We need the face half of a toy robot's round helmet, 100,000 a year. Heights are from the floor, x from the mid-plane; the seam with the rear half is y = 0, through the neck's axis.

- Rear half: 2.3 mm screws from behind at (0, 259) and (±10.5, 226.5), in 5 mm sockets 0.8 mm deep.
- Body: the neck turns in an 11.2 mm hole through a 1.6 mm wall whose top is at 218. Below it a rubber pad rubs on a 14.4 mm diameter between 212.9 and 216.1. Two 0.8 mm wires pass up the middle.
- Visor: 36.4 mm wide at 236 and 39.6 mm at 247.4, carried by the rear half. Tabs 7 mm wide reach 1.8 mm above and below it, and this part must trap them.
- Ear caps: 9.6 mm, at height 240, with flanges 11.4 × 1.2 mm starting at x ±23.85.
- Crown trim: a 4 mm peg on the axis, from the top at 267.5.

Children will twist the head with up to 0.45 N·m.

The face is an ABS shell, 1.6 mm thick and drawn forward, with everything that crosses the seam formed as half a bore.

Half the neck is moulded on: an 11 mm journal and a 14.4 mm flange below it. The body closes round it, so the flange holds the head in without a fastener. A 7.8 mm bore leaves a 1.6 mm wall and passes the wires.

The visor's opening has 0.15 mm of gap all round. It is smaller than the visor with its tabs, so the shell's edge holds them from in front. At each end of the opening the shell stops on a small land, because the curved skin would otherwise run out to a feather edge.

Grooves in the ear bores trap the caps' flanges when the halves meet. Three 4.8 mm bosses enter the rear sockets by 0.8 mm and keep the halves in line. They carry no twist: turning the face about the neck pries the seam open at one side, along the bosses, and the screws hold it shut. From a lower screw to the far edge of the seam is 26 mm, so 0.45 N·m pulls that screw with 17 N, which is little for a 2.3 mm screw in ABS.

A brow band stands 0.9 mm proud, and chin, crest and ear discs complete the face.

CAD program (build123d, mm):

```python
"""Head front."""

import math
from bisect import bisect
from functools import cache
from itertools import accumulate
from build123d import *

WALL = 1.6
DRAFT = 1.5  # degrees, on skins
RIB_DRAFT = 0.6  # degrees, on bosses, ribs and bores
PLAY = 0.2
PILOT_D = 1.8
BOSS_D = 4.8
SPIGOT = 0.8  # a boss enters the other half so far
HEAD_ROWS = [(218.6, 7, 9.5, 7), (221, 11.5, 13.3, 11.3), (226, 16, 17.6, 16.8), (232, 19, 21.3, 21.3), (239, 21.2, 23.6, 23.6), (246, 22, 24.4, 24),
             (253, 21, 23, 22.5), (257.8, 18.6, 20.2, 19.6), (262.4, 14.6, 15.6, 15.2), (265.6, 9.8, 10.4, 10.2), (267, 5.4, 5.8, 5.7),
             (267.5, 2.4, 2.6, 2.6)]
HEAD_TOP, CROWN_PEG_D = HEAD_ROWS[-1][0], 4
BROW_Z, BROW_PROUD, CREST_PROUD = (232, 253), 0.9, 0.45
CREST, CHIN, SMILE = [(11.2, BROW_Z[1] - 1), (14.4, 272)], [(6.6, 219.6), (9.4, BROW_Z[0] + 1)], [(0, 225.2, 8), (6.6, 228.8)]
VISOR_Z, VISOR_HALF, VISOR_BACK = (236, 247.4), (18.2, 19.8), 9
VISOR_LAND_Y, VISOR_LAND_W = 11.6, 1.2  # at each end of the visor the shell stops on a land, not in a feather edge
EAR_Z, EAR_D, EAR_X, EAR_CAP_D = 240, 15, 26.7, 9.6
HEAD_SCREWS = [(0, 259), (10.5, 226.5), (-10.5, 226.5)]
NECK_Z = 218
NECK_D = 11
NECK_FOOT = 212.9
NECK_FLANGE = 14.4
NECK_FLANGE_H = 3.2
FRONT = Vector(0, 1, 0)
OUT = Vector(1, 0, 0)
IN = Vector(-1, 0, 0)
UP = Vector(0, 0, 1)


def tan(degrees):
    return math.tan(math.radians(degrees))


def polar(radius, degrees, centre=(0, 0)):
    return centre[0] + radius * math.cos(math.radians(degrees)), centre[1] + radius * math.sin(math.radians(degrees))


def spot(side, at, h=0.0):
    """The point h over the place on the seam."""
    if side.Z:
        return Vector(*at, 0) + side * h
    return (Vector(at[0], 0, at[1]) if side.Y else Vector(0, *at)) + side * h


def both_ways(half):
    """An outline that is symmetric about a = 0, from its right half."""
    return half + [(-p[0], *p[1:]) for p in half[::-1] if p[0]]


def rectangle(a0, a1, z0, z1, r=0):
    return [(a0, z0, r), (a1, z0, r), (a1, z1, r), (a0, z1, r)]


def outline(corners):
    """A closed wire through (point, corner radius)."""
    ends = []
    for (before, _), (p, r), (after, _) in zip(corners[-1:] + corners, corners, corners[1:] + corners[:1]):
        u, v = (before - p).normalized(), (after - p).normalized()
        half = math.radians(u.get_angle(v)) / 2
        ends.append((p + u * (r / math.tan(half)), p + (u + v).normalized() * (r / math.sin(half) - r),
                     p + v * (r / math.tan(half))) if r else (p, None, p))
    edges = []
    for (a, middle, b), following in zip(ends, ends[1:] + ends[:1]):
        edges += [Edge.make_three_point_arc(a, middle, b)] if middle is not None else []
        edges += [Edge.make_line(b, following[0])] if (b - following[0]).length > 1e-6 else []
    return Wire(edges)


def slab(side, corners, start, end, draft=RIB_DRAFT, grow=0.0, true_at=None):
    """A prism on (a, z, corner radius) that narrows from the height start to the height end. The outline, grown by grow, is true at start or at true_at."""
    plane = Plane(spot(side, (0, 0), start), z_dir=side * math.copysign(1, end - start))
    flat = [(Vector(*tuple(plane.to_local_coords(spot(side, c[:2], start)))[:2]), c[2] if len(c) > 2 else 0) for c in corners]
    if sum(p.cross(q).Z for (p, _), (q, _) in zip(flat, flat[1:] + flat[:1])) < 0:
        flat.reverse()
    grow += 0 if true_at is None else abs(true_at - start) * tan(draft)
    normals = [(q - p).normalized().cross(UP) for (p, _), (q, _) in zip(flat, flat[1:] + flat[:1])]
    flat = [(p + (m + n) * (grow / (1 + m.dot(n))), r and max(r + math.copysign(1, m.cross(n).Z) * grow, 0.4))
            for (p, r), m, n in zip(flat, normals[-1:] + normals, normals)]
    face, way = Face(outline(flat)), UP * abs(end - start)
    return (Solid.extrude_taper(face, way, draft) if draft else Solid.extrude(face, way)).moved(plane.location)


def post(side, at, d, start, end, draft=RIB_DRAFT):
    """A round boss or hole of diameter d at the height start, which widens toward the height end."""
    plane = Plane(spot(side, at, start), x_dir=spot(side, polar(1, 73)), z_dir=side * math.copysign(1, end - start))
    length = abs(end - start)
    return Solid.make_cone(d / 2, d / 2 + length * tan(draft), length, plane) if draft else Solid.make_cylinder(d / 2, length, plane)


def turned(side, at, profile, toward=None):
    """A body of revolution about the place, from (radius, height, corner radius)."""
    way = toward or spot(side, polar(1, 73))
    face = Face(outline([(spot(side, at, p[1]) + way * p[0], p[2] if len(p) > 2 else 0) for p in profile]))
    return Solid.revolve(face, 360, Axis(spot(side, at), side))


def read(table, column, value):
    """The row of a rising table at that value."""
    k = min(max(bisect(table, value, key=lambda row: row[column]), 1), len(table) - 1)
    a, b = table[k - 1], table[k]
    return [p + (q - p) * (value - a[column]) / (b[column] - a[column]) for p, q in zip(a, b)]


def faired(rows, steps=40):
    """Many rows, on curves that pass through the given ones and never overshoot them."""
    spans = [math.hypot(b[0] - a[0], max(abs(q - p) for p, q in zip(a[1:], b[1:]))) for a, b in zip(rows, rows[1:])]
    rates = [[(q - p) / s for p, q in zip(a, b)] for a, b, s in zip(rows, rows[1:], spans)]
    slopes = [rates[0], *([2 * p * q / (p + q) if p * q > 0 else 0 for p, q in zip(a, b)] for a, b in zip(rates, rates[1:])), rates[-1]]
    return [[(1 + 2 * t) * (1 - t) ** 2 * a + t * (1 - t) ** 2 * s * p + t * t * (3 - 2 * t) * b + t * t * (t - 1) * s * q
             for a, b, p, q in zip(rows[k], rows[k + 1], slopes[k], slopes[k + 1])]
            for k, s in enumerate(spans) for t in (i / steps for i in range(steps))] + [list(rows[-1])]


def stations(table, count):
    """Rows at even steps along the table's outline."""
    run = accumulate((math.hypot(b[0] - a[0], max(abs(q - p) for p, q in zip(a[1:], b[1:]))) for a, b in zip(table, table[1:])), initial=0)
    table = [[s, *row] for s, row in zip(run, table)]
    return [read(table, 0, table[-1][0] * k / (count - 1))[1:] for k in range(count)]


def inset_rows(table, inset):
    """The rows (z, a0, a1, h) that lie inset inside the table's; a negative inset lies outside."""
    z0, z1, sign, out = table[0][0], table[-1][0], math.copysign(1, inset), []
    for row in table:
        z = z0 + inset + (row[0] - z0) * (z1 - z0 - 2 * inset) / (z1 - z0)
        near = [(read(table, 0, min(max(z + inset * math.sin(k / 10), z0), z1)), inset * math.cos(k / 10)) for k in range(-15, 16)]
        out.append([z, *(way * sign * min(sign * (way * r[i] - step) for r, step in near) for i, way in ((1, -1), (2, 1), (3, 1)))])
    return out


def quarter(rim, crest, fullness):
    """Control points (a, h) of a quarter section from the seam to the crest. Fullness 2 is an ellipse, 5 nearly square."""
    k = (8 * 2 ** (-1 / fullness) - 4) / 3
    corner = rim[0] + math.copysign(min((crest[1] - rim[1]) * tan(DRAFT), abs(crest[0] - rim[0]) / 3), crest[0] - rim[0])
    return [rim, (rim[0] + (corner - rim[0]) * k, rim[1] + (crest[1] - rim[1]) * k), (crest[0] + (corner - crest[0]) * k, crest[1]), crest]


def hull(side, rows, fullness, inset=0.0):
    """Half of a smooth body through rows (z, a0, a1, h), with drafted ends. An inset one is the room inside, and reaches past the seam."""
    table = faired(rows)
    table = inset_rows(table, inset) if inset else table
    low, high, base, wires = table[0][0], table[-1][0], -0.3 if inset > 0 else 0, []
    fullness = fullness if isinstance(fullness, tuple) else (fullness, fullness)
    for z, a0, a1, h in stations(table, max(2 * len(rows), 8)):
        lean = tan(DRAFT) * (low + high - 2 * z) / (high - low)
        crest = ((a0 + a1) / 2, h)
        sides = quarter((a0, base), crest, fullness[0]), quarter((a1, base), crest, fullness[1])[::-1]
        wires.append(Wire([Edge.make_bezier(*(spot(side, (a, z + lean * v), v) for a, v in points)) for points in sides]))
    skin = Shell.make_loft(wires)
    rails = [e for e in skin.edges() if all(abs((e @ t).dot(side) - base) < 1e-4 for t in (0, 0.5, 1))]
    chords = [Edge.make_line(w @ 0, w @ 1) for w in (wires[0], wires[-1])]
    caps = [Face(Wire([*w.edges(), chord])) for w, chord in zip((wires[0], wires[-1]), chords)]
    return Solid(Shell([*skin.faces(), *caps, Face(Wire([*rails, *chords]))])).fix()


def centred(rows, side):
    """Rows (z, half width, front, rear) of a front or rear half, as a hull takes them."""
    return [(r[0], -r[1], r[1], r[2 if side == FRONT else -1]) for r in rows]


def upper(shape, side, base=0.0):
    """What lies on that side of the seam."""
    return shape.split(Plane(side * base, z_dir=side))


def screw_bosses(side, places, reach, tip=-SPIGOT):
    return [post(side, at, BOSS_D, tip, reach) for at in places]


def pilots(side, places, depths, tip=-SPIGOT):
    """Pilot holes with a lead-in, cored down to the given heights."""
    r = PILOT_D / 2
    return [turned(side, at, [(0, tip - 1), (r + 0.3, tip - 1), (r + 0.3, tip), (r, tip + 0.4), (r - (depth - tip) * tan(0.55), depth), (0, depth)])
            for at, depth in zip(places, depths)]


def spigots(side, places):
    """The ends of the bosses, past the seam."""
    return [post(side, at, BOSS_D, -SPIGOT, 0) for at in places]


def one(*shapes):
    return shapes[0].fuse(*shapes[1:]).solid()


@cache
def helmet(side, inset=0.0):
    return hull(side, centred(HEAD_ROWS, side), 2.1, inset)


@cache
def head_skin(side):
    """The helmet with its brow band, crest, ears and neck, and in front its chin and smile."""
    brow = helmet(side, -BROW_PROUD) & slab(side, rectangle(-30, 30, *BROW_Z), 0, 30, 1)
    crest = helmet(side, -CREST_PROUD) & slab(side, both_ways(CREST), 0, 30, 1)
    r = EAR_D / 2
    ears = [upper(turned(way, (0, EAR_Z), [(0, 18), (r, 18), (r, EAR_X - 2.1), (r - 0.3, EAR_X - 1.9), (r - 0.3, EAR_X - 0.1, 1.3), (0, EAR_X + 0.2)],
                         -side), side) for way in (OUT, IN)]
    neck = turned(UP, (0, 0), [(0, NECK_FOOT - 0.15), (NECK_FLANGE / 2, NECK_FOOT + 0.1), (NECK_FLANGE / 2, NECK_FOOT + NECK_FLANGE_H),
                               (NECK_D / 2, NECK_FOOT + NECK_FLANGE_H + 0.1), (NECK_D / 2, NECK_Z + 0.05), (6.4, NECK_Z + 0.1), (6.4, 220),
                               (0, 220)], -side)
    extras = [upper(neck, side)]
    if side == FRONT:
        chin = helmet(side, -0.6) & slab(side, both_ways(CHIN), 4, 30, 1)
        extras.append(chin - slab(side, both_ways(SMILE), 30, 4, 0))
    return one(helmet(side), brow, crest, *ears, *extras)


def visor_block(gap=0.0, back=VISOR_BACK, wider=0.0):
    return slab(FRONT, both_ways([(half + wider, z, 1) for half, z in zip(VISOR_HALF, VISOR_Z)]), 30, back, grow=gap, true_at=18)


def visor_window():
    return one(visor_block(0.15, 4.8), visor_block(0.15, VISOR_LAND_Y, VISOR_LAND_W))


def head_notches(side):
    """The bores on the seam: neck, ear caps with the grooves for their flanges, and the crown's peg."""
    r, crown = (EAR_CAP_D + PLAY) / 2, (CROWN_PEG_D + PLAY) / 2
    ear = [(0, 15.8), (r - 0.4, 16), (r - 0.4, EAR_X - 2.98), (r + 0.9, EAR_X - 2.93), (r + 0.9, EAR_X - 1.57), (r, EAR_X - 1.52), (r, EAR_X + 1),
           (0, EAR_X + 1.4)]
    return [turned(UP, (0, 0), [(0, NECK_FOOT - 0.7), (NECK_D / 2 - WALL, NECK_FOOT - 0.4), (NECK_D / 2 - WALL, 223), (0, 223)], -side),
            turned(UP, (0, 0), [(0, HEAD_TOP - 4), (crown, HEAD_TOP - 4), (crown, HEAD_TOP + 3), (0, HEAD_TOP + 3)], -side),
            *(turned(way, (0, EAR_Z), ear, -side) for way in (OUT, IN))]


with BuildPart() as part:
    add(head_skin(FRONT))
    with BuildPart(mode=Mode.SUBTRACT):
        add(helmet(FRONT, WALL))
        add(screw_bosses(FRONT, HEAD_SCREWS, 26), mode=Mode.SUBTRACT)
    add(spigots(FRONT, HEAD_SCREWS))
    add(pilots(FRONT, HEAD_SCREWS, (16, 10, 10)), mode=Mode.SUBTRACT)
    add(visor_window(), mode=Mode.SUBTRACT)
    add(head_notches(FRONT), mode=Mode.SUBTRACT)

result = part.part
```
